Rear end cover of a hollow-shaft servo motor for robot joints. It supports the rear shaft bearing and carries the encoder.

Heights are from the motor housing's end face, positive outward. Angles run anticlockwise, seen from outside.

- Housing: bore 76 mm, outside 87, six M2.5 threads on an 81 mm circle, the first at 30°. Outside a diameter of 49 mm, the winding's potting fills the bore up to -2.1 mm. The cover must not exceed 87 mm.
- Bearing 35 x 47 x 7 from -3.5 to +3.5. It must slide lengthwise under a wave spring, which needs 1.5 mm behind it. The shaft turns at up to 6,000 rpm.
- The encoder's case sits at +7. It centres on a 46 mm diameter, at most 2 mm deep, with two M3 screws on a 62 mm circle, at 45 and 225°. It must run true to the bearing.
- The motor's leads end in a fixed socket, 8.2 mm square, which stands 31 mm from the axis at 320° and passes through a 12 mm opening.
- Three M4 posts, 33 mm from the axis at 0, 105 and 255°, carry a light socket plate.
- Quantity: 1,600 a year.

Three diameters have to share one axis: the housing's bore, the bearing and the encoder. That makes this a turned piece, in 6061 aluminium, with the holes drilled afterwards.

A 2 mm spigot of 75.97 mm enters the housing. The bearing seat is 47.025 mm, so the outer ring can slide, and past its 0.5 mm lead-in it holds 5 mm of the ring's width. It runs on to +5, where a lip with a 40 mm bore backs the wave spring and leaves it the 1.5 mm.

The flange is 7 mm thick and 86.8 mm across, just inside the housing's outline. A 45.97 mm spigot, 1.5 mm high, centres the encoder.

The M3 and M4 threads go right through flange and spigot, 9 mm, which takes the posts' 6 mm studs whole: one and a half diameters of thread, enough for a light plate. The lead opening is a plain 12 mm hole.

The part in build123d (millimetres):

```python
"""Motor cap. z points outward; the motor housing's end face is at z = 108."""

import math
from typing import NamedTuple
from build123d import *

UP = (0, 0, 1)
PITCH = {2.5: 0.45, 3: 0.5, 4: 0.7, 5: 0.8, 6: 1, 8: 1.25, 10: 1.5}  # ISO 261, coarse
CLEAR = {2.5: 2.7, 3: 3.4, 4: 4.5, 5: 5.5, 6: 6.6}  # ISO 273
SLIP = 0.03
FLOAT = 0.025


class Holes(NamedTuple):
    """Like holes: their mouths, the way out of them, size, depth, kind, and a counterbore as (diameter, depth)."""
    spots: list
    out: tuple
    d: float
    depth: float
    kind: str = "drilled"
    through: bool = True
    sink: tuple = None


def ring(pcd, count, z, start=0, centre=(0, 0)):
    """Spots evenly round a pitch circle."""
    return [polar(pcd / 2, start + 360 * k / count, z, centre) for k in range(count)]


def polar(r, angle, z, centre=(0, 0)):
    return (centre[0] + r * math.cos(math.radians(angle)), centre[1] + r * math.sin(math.radians(angle)), z)


def level(spots, z):
    """The same spots at another height."""
    return [(s[0], s[1], z) for s in spots]


CAP_Z = 108
CAP_TOP = 115
HOUSING_D = 87
STATOR_D = 76
BEARING_D = 47
SEAL_D = 42
CAP_SPIGOT = 106
SPRING_TOP = 113
POWER_SOCKET = polar(31, 320, 120)
ENCODER_PILOT = 46
DISC_Z = 116.5
CAP_TAPS = Holes(ring(STATOR_D + 5, 6, CAP_Z, 30), UP, 2.5, 6.5, "tapped", False)
CAP = [(BEARING_D + FLOAT, CAP_SPIGOT, 0.5), (STATOR_D - SLIP, CAP_SPIGOT, 0.4), (STATOR_D - SLIP, CAP_Z), (HOUSING_D - 0.2, CAP_Z), (HOUSING_D - 0.2, CAP_TOP, 0.4),
       (ENCODER_PILOT - SLIP, CAP_TOP), (ENCODER_PILOT - SLIP, DISC_Z, 0.3), (SEAL_D, DISC_Z), (SEAL_D, CAP_TOP), (SEAL_D - 2, CAP_TOP), (SEAL_D - 2, SPRING_TOP), (BEARING_D + FLOAT, SPRING_TOP)]
CAP_HOLES = Holes(level(CAP_TAPS.spots, CAP_TOP), UP, CLEAR[2.5], CAP_TOP - CAP_Z)
CAP_WINDOW = Holes(level([POWER_SOCKET], CAP_TOP), UP, 12, CAP_TOP - CAP_SPIGOT)
ENCODER_TAPS = Holes(ring(62, 2, CAP_TOP, 45), UP, 3, CAP_WINDOW.depth, "tapped")
POST_TAPS = Holes([polar(33, a, CAP_TOP) for a in (0, 105, 255)], UP, 4, CAP_WINDOW.depth, "tapped")


def half_section(outline):
    """The half section of a turned outline, in the XZ plane."""
    with BuildSketch(Plane.XZ) as section:
        with BuildLine():
            Polyline([(d / 2, z) for d, z, *_ in outline], close=True)
        make_face()
        for d, z, *corner in outline:
            if corner:
                vertex = section.vertices().sort_by_distance((d / 2, z, 0))[0]
                chamfer(vertex, corner[0]) if corner[0] else fillet(vertex, corner[1])
    return section.sketch


def turned(outline, at=(0, 0), mode=Mode.ADD):
    revolve(Pos(*at) * half_section(outline), Axis((*at, 0), UP), mode=mode)


def seats(holes, lift=0):
    """A place at the mouth of each hole, or so far outside it, with z pointing out."""
    return [Plane(Vector(spot) + Vector(holes.out) * lift, z_dir=holes.out).location for spot in holes.spots]


def drill(*patterns):
    """Cuts holes; the core hole goes on for three pitches under a blind thread, and for 1.5 under a blind reamed hole."""
    inward = (Align.CENTER, Align.CENTER, Align.MAX)
    for holes in patterns:
        with Locations(*seats(holes)):
            Cylinder(holes.d / 2, holes.depth, align=inward, mode=Mode.SUBTRACT)
            if holes.kind == "tapped" and not holes.through:
                Cylinder((holes.d - PITCH[holes.d]) / 2, holes.depth + 3 * PITCH[holes.d], align=inward, mode=Mode.SUBTRACT)
            if holes.kind == "reamed" and not holes.through:
                Cylinder(holes.d / 2 - 0.1, holes.depth + 1.5, align=inward, mode=Mode.SUBTRACT)
            if holes.sink:
                Cylinder(holes.sink[0] / 2, holes.sink[1], align=inward, mode=Mode.SUBTRACT)


with BuildPart() as cap:
    turned(CAP)
    drill(CAP_HOLES, CAP_WINDOW, ENCODER_TAPS, POST_TAPS)

result = cap.part
```
